- Holds the two side frames of a floor-standing gantry machine at their spacing, low down.
- The side frames' inner faces are 1,800.5 mm apart.
- A bracket at each end lies on the tie's 50 mm wide top face. Its M10 bolts stand 36 and 75 mm from the side frame's face.
- Each bolt clamps with 20 kN through an 18 mm steel sleeve, which enters from above and stands on the bottom wall.
- Worst load: the cross carriage runs into its end stop and pushes each side frame sideways with 300 N, 582 mm above the tie's centre line.
- 36 a year; two people carry and fit it.

If one tie takes the whole sideways push, each end sees 300 N × 0.582 m = 175 N m. A 50 × 50 × 2 tube in S235 keeps a section modulus of about 4,000 mm³ at the bolt holes, so the stress there is about 44 MPa.

The tube is sawn to 1,800 mm, a quarter of a millimetre short at each end, so it drops between the frames without springing them. The brackets take up that gap. Holes are drilled in a jig: 18.5 mm in the top wall to pass the sleeves, and 11 mm in the bottom wall, where the sleeves stand and the bolts go through. Powder coating finishes it.

The part in OpenSCAD (millimetres):

```openscad
// Floor tie.

$fn = 96;

PLATE = 4.76;
CLEAR = 11;  // M10
TUBE = 50;
TUBE_CORNER = 5;
BEAM_WALL = 3;
TUBE_WALL = 2;
SLEEVE_HOLE = 18.5;
SIDE_X = 930;
HALF = TUBE / 2;
TIE_END = SIDE_X - HALF - PLATE;
TIE_BOLTS = [36, 75];
BOTH = [-1, 1];
eps = 0.01;

module rounded_square(size, r) {
    offset(r = r) square(size - 2 * r, center = true);
}

module tube_section(wall) {
    difference() {
        rounded_square(TUBE, TUBE_CORNER);
        rounded_square(TUBE - 2 * wall, TUBE_CORNER - wall);
    }
}

// The sleeves pass the top wall, the bolts pass both.
module sleeve_hole() {
    cylinder(d = CLEAR, h = TUBE + 2 * eps, center = true);
    translate([0, 0, HALF - 2 * BEAM_WALL])
        cylinder(d = SLEEVE_HOLE, h = 2 * BEAM_WALL + eps);
}

difference() {
    rotate([90, 0, 90])
        linear_extrude(height = 2 * floor(TIE_END), center = true)
            tube_section(TUBE_WALL);
    for (way = BOTH, x = TIE_BOLTS)
        translate([way * (TIE_END - x), 0, 0])
            sleeve_hole();
}
```
